Needed: the main chest badge of an orange toy robot, in blue, to be seen from across a table.

The datum is the middle of the lower edge of the chest panel, which is 32 mm wide.
- A row of three round buttons, across the panel, reaches up to 8.2 mm.
- A raised seam begins at 27.6 mm.
- The badge sits between them, on the panel's middle line.
- The panel is PETG, drawn by hand with a 3D pen in beads about 1.8 mm wide, with grooves 0.5 mm deep. The badge should look drawn in the same way.
- It must not peel when picked at.
- Yearly need: 5,000.

To look like its panel, the badge is drawn with the same pen and in the same PETG, which also lets it be welded on.

It is an oval of 15 × 11 mm, centred 16.3 mm up. That leaves 2.6 mm above the buttons and 5.8 mm below the seam, so it stands clear as the largest thing on the chest.

One bead fills it in eight upright runs, each about 1.8 mm wide. The bead turns back at top and bottom, so the pen never lifts and there is no loose end inside the badge. The turns themselves form the edge, without a separate outline.

It is 1.5 mm thick. The grooves go down only 0.5 mm, so a closed sheet of 1 mm ties the runs together and the badge can't be picked apart run by run.

CAD program (build123d, mm):

```python
"""Chest oval. The origin is the middle of its flat back, which lies on the panel 16.3 mm above the middle of the panel's lower edge; Y runs up the panel and Z out of it."""

import math
from build123d import *

BEAD = 1.8
BEAD_GAP = 0.1
BEAD_R = 0.75
CORNER_R = 0.8
PANEL_T, GROOVE = 1.5, 0.5
ORANGE_OVAL = (15, 11)


def polar(radius, angle, about=(0, 0)):
    return (about[0] + radius * math.cos(math.radians(angle)), about[1] + radius * math.sin(math.radians(angle)))


def bearing(start, end):
    return math.degrees(math.atan2(end[1] - start[1], end[0] - start[0]))


def level(z):
    return Plane.XY.offset(z)


def top_edges(builder):
    return builder.edges().group_by(Axis.Z)[-1]


def rounded_outline(corners, z=0):
    """A polygon through corners (x, y, radius)."""
    with BuildSketch(level(z)) as outline:
        with BuildLine():
            FilletPolyline(*(corner[:2] for corner in corners), radius=[corner[2] for corner in corners], close=True)
        make_face()
    return outline.sketch


def box(size, at=(0, 0), radius=CORNER_R):
    """The corners (x, y, radius) of a rectangle, anticlockwise."""
    return [(at[0] + i * size[0] / 2, at[1] + j * size[1] / 2, radius) for i, j in ((-1, -1), (1, -1), (1, 1), (-1, 1))]


def oval(size, at=(0, 0)):
    return box(size, at, min(size) / 2 - BEAD_GAP)


def inset(corners, by):
    """The same outline, so much further in."""
    moved = []
    for before, (x, y, radius), after in zip(corners[-1:] + corners[:-1], corners, corners[1:] + corners[:1]):
        coming = bearing(before, (x, y))
        turn = (bearing((x, y), after) - coming + 180) % 360 - 180
        moved.append((*polar(by / math.cos(math.radians(turn / 2)), coming + 90 + turn / 2, (x, y)), max(radius - math.copysign(1, turn) * by, BEAD_GAP)))
    return moved


def raised(outline, height, radius):
    """An outline laid down to this height, its upper edges run round."""
    with BuildPart() as bead:
        extrude(outline, height, dir=(0, 0, 1))
        fillet(top_edges(bead), radius)
    return bead.part


def filling(corners):
    """The bead that fills an outline, running up and down, and the radius of its crown."""
    outline = rounded_outline(corners)
    field, border = outline.bounding_box(), [[edge @ (k / 16) for k in range(17)] for edge in outline.edges()]
    count = 2 * round(field.size.X / BEAD / 2)
    pitch = field.size.X / count
    half = (pitch - BEAD_GAP) / 2

    def reach(k):
        """Between which heights the turn from run k to the next may have its middle."""
        x = field.min.X + (k + 1) * pitch
        spans = [[a.Y + (b.Y - a.Y) * (at - a.X) / (b.X - a.X) for edge in border for a, b in zip(edge, edge[1:]) if (a.X <= at) != (b.X <= at)]
                 for at in (x - 0.6 * pitch, x + 0.6 * pitch)]
        return max(map(min, spans)) + 0.95 * pitch, min(map(max, spans)) - 0.95 * pitch

    turns = [reach(k) for k in range(count - 1)]
    ends = [turns[0][0] - pitch / 2, *(turn[1 - k % 2] for k, turn in enumerate(turns)), turns[-1][0] - pitch / 2]
    with BuildSketch() as bead:
        with BuildLine():
            for k in range(count):
                x = field.min.X + (k + 0.5) * pitch
                for side in (-half, half):
                    Line((x + side, ends[k]), (x + side, ends[k + 1]))
                    if k < count - 1:
                        CenterArc((x + pitch / 2, ends[k + 1]), pitch / 2 + side, 180 * (k % 2), 180)
            CenterArc((field.min.X + pitch / 2, ends[0]), half, 180, 180)
            CenterArc((x, ends[-1]), half, 180, 180)
        make_face()
    return bead.sketch, min(half - BEAD_GAP / 2, BEAD_R + BEAD_GAP / 2)


corners = oval(ORANGE_OVAL)
height = PANEL_T

beads, radius = filling(corners)
with BuildPart() as piece:
    extrude(rounded_outline(inset(corners, GROOVE)), height - GROOVE, dir=(0, 0, 1))
    add(raised(beads, height, radius))

result = piece.part
```
